On the input shaft of a press actuator, a roller bearing's inner ring needs a shoulder to sit against, and the grease seal in front of that bearing needs a surface to run on. Measured rearward from the end face of the shaft's 50 mm journal, the shaft is 46 mm across up to 17.5 mm, the inner ring (45 mm bore, 52.5 mm raceway) starts at 19 mm, and the 55 x 72 x 8 mm seal lies from 7.5 to 15.5 mm and is slid on from the bearing's side. The shaft turns at up to 600 rpm in grease, with belt dust outside, and no thrust passes here. For service, part and inner ring must come off rearward together, although a 70 mm lock nut ends only 2 mm in front of the journal's end face; 120 a year.

A seal lip at 600 rpm rubs at π x 0.055 m x 10/s = 1.7 m/s and would wear a groove into soft steel. The collar is therefore turned from 42CrMo4, hardened, and ground to 55 mm.

It is 19 mm long and fills the space between journal and inner ring. The bore is 45.98 mm, 0.02 mm tight on the shaft, so it neither turns nor creeps. Warmed by 100 K it opens by 46 mm x 12e-6 x 100 = 0.055 mm and slides on.

The end at the bearing starts at 51 mm, below the raceway's diameter, and widens to 55 mm over 3.5 mm. That cone spreads the lip as the seal comes over the inner ring.

The other end is stepped down to 50 mm for 5 mm. With the 2 mm in front of the journal's end face, this gives a puller's claws 7 mm of room and a face 2 mm high to pull on.

The part in build123d (millimetres):

```python
"""Shaft collar."""

from build123d import *

EDGE = 0.5
COLLAR_D, COLLAR_BORE, COLLAR_L, COLLAR_PRESS = 55, 46, 19, 0.02  # the inner ring's shoulder and the front seal's land
COLLAR_NOSE, COLLAR_STEP = (51, 3.5), (50, 5)  # diameter and length of the seal's lead-in and of the puller's step


def profile(*points):
    """Half the section of a turned piece, from (diameter, z) pairs."""
    with BuildSketch(Plane.XZ) as half:
        with BuildLine():
            Polyline(*[(d / 2, z) for d, z in points], close=True)
        make_face()
    return half.sketch


bore, step_d, step_z = COLLAR_BORE - COLLAR_PRESS, COLLAR_STEP[0], COLLAR_L - COLLAR_STEP[1]
with BuildPart() as collar:  # z = 0 at the inner ring
    revolve(profile(
        (bore, EDGE), (bore + 2 * EDGE, 0), (COLLAR_NOSE[0], 0), (COLLAR_D, COLLAR_NOSE[1]), (COLLAR_D, step_z),
        (step_d + 2 * EDGE, step_z), (step_d, step_z + EDGE), (step_d, COLLAR_L - EDGE), (step_d - 2 * EDGE, COLLAR_L),
        (bore + 2 * EDGE, COLLAR_L), (bore, COLLAR_L - EDGE)), Axis.Z)

result = collar.part
```
